Datum: the lever pin's axis, with x toward the forks and z up; y is measured from the truck's centre plane.

- Job: widen the narrow chassis of a pallet AGV to the width of its forks on one side, cover the lever's pivot, and hold the pin's outer end.
- Chassis wall: outer face at y 283.
- End plates: two of 4 mm, flush with the ends of this part. They close the hollow between it and the chassis wall from z −38 to z 191, and are welded to both.
- Pin: 25 mm, ending at y 340. A lug and the chassis wall, on either side of the lever, carry its 11 kN. A retaining plate is screwed on by M5, 21 mm above the pin.
- The rising battery box beside it is upright at y 340 up to z 145, then leans in to y 325 at z 200. The two should look like one surface.
- That box comes back to x 34 at full lift. The skirt begins at x −49.
- Keep 50 mm off the floor, which is at z −100.
- 200 a year.

This is a cover that also steadies a pin, so one bent sheet does it: 6 mm S235, laser cut, with two bends of 7.5 mm inside radius.

The section follows the box beside it: upright at y 340 to z 145, in to y 325 at z 197, then flat across to the chassis wall, where it is welded. The end plates tie it to the wall down to its lower edge; hung from the top weld alone, 197 mm above the pin, the sheet would be too limp to steady it. It runs from x −49 to x 24, which leaves 10 mm to the box at full lift. The lower edge is at z −38, 62 mm above the floor.

The 25 mm pin hole is reamed in line with the other two supports after welding. Reamed earlier, it would be pulled out of line by the weld and the pin would not enter. The 6 mm sheet gives the M5 retaining screw more than one diameter of thread.

The part in build123d (millimetres):

```python
"""Far chassis cheek.

Drawn in the truck's axes: z 0 is the floor, and the lever pin's axis is at x -195, z 100.
"""

from math import radians, sin, tan
from build123d import *

FORK_SPREAD = 680
BOX_R = 7.5
CHEEK_T = 6
CHEEK_KNEE = 245
CHEEK_TOP_Y = 325
LEVER_PIVOT = (-195, 100)
LEVER_PIN = 25
KEEPER_SCREW = 21
WALL_HALF = 283
WALL_BOTTOM = 62
GUARD_X = (-244, -171)
GUARD_TOP = 297


def outline(*corners):
    """A face through corners (x, y), or (x, y, radius) where they are rounded."""
    runs = []
    for k, corner in enumerate(corners):
        before, at, after = (Vector(*corners[(k + step) % len(corners)][:2]) for step in (-1, 0, 1))
        radius = corner[2] if len(corner) > 2 else 0
        a, b = (before - at).normalized(), (after - at).normalized()
        half = radians(a.get_angle(b)) / 2
        reach = radius / tan(half)
        runs.append((at + a * reach, at + (a + b).normalized() * (radius / sin(half) - radius), at + b * reach) if radius else (at,))
    return chained(runs)


def chained(runs):
    """Joins points and three-point arcs by straight lines into a face."""
    edges = []
    for run, following in zip(runs, runs[1:] + runs[:1]):
        if len(run) == 3:
            edges.append(Edge.make_three_point_arc(*run))
        if (following[0] - run[-1]).length > 1e-6:
            edges.append(Edge.make_line(run[-1], following[0]))
    face = Face(Wire(edges))
    return face if face.normal_at().Z > 0 else -face


def strip(path, thickness, radius):
    """The section of a bent sheet that lies to the left of path; radius is the inside one."""
    points = [Vector(*p) for p in path]
    lefts = [Vector(0, 0, 1).cross(b - a).normalized() for a, b in zip(points, points[1:])]
    near, far = [], []
    for at, a, b in zip(points, lefts[:1] + lefts, lefts + lefts[-1:]):
        turn = a.cross(b).Z
        other = at + (a + b) * (thickness / (1 + a.dot(b)))
        near.append((at.X, at.Y, 0 if abs(turn) < 1e-9 else radius + thickness * (turn > 0)))
        far.append((other.X, other.Y, 0 if abs(turn) < 1e-9 else radius + thickness * (turn < 0)))
    return outline(*near, *far[::-1])


CUT = Mode.SUBTRACT


def cheek_section(top, inner):
    return strip([(FORK_SPREAD / 2, 30), (FORK_SPREAD / 2, CHEEK_KNEE), (CHEEK_TOP_Y, top), (inner, top)], CHEEK_T, BOX_R)


with BuildPart() as cheek:
    with BuildSketch(Plane.YZ.offset(GUARD_X[0])):
        add(cheek_section(GUARD_TOP, WALL_HALF))
    extrude(amount=GUARD_X[1] - GUARD_X[0])
    with BuildSketch(Plane.XZ):
        Rectangle(1000, 2 * WALL_BOTTOM)
        with Locations(LEVER_PIVOT):
            Circle(LEVER_PIN / 2)
            with Locations((0, KEEPER_SCREW)):
                Circle(2.5)
    extrude(amount=-FORK_SPREAD, mode=CUT)

result = cheek.part
```
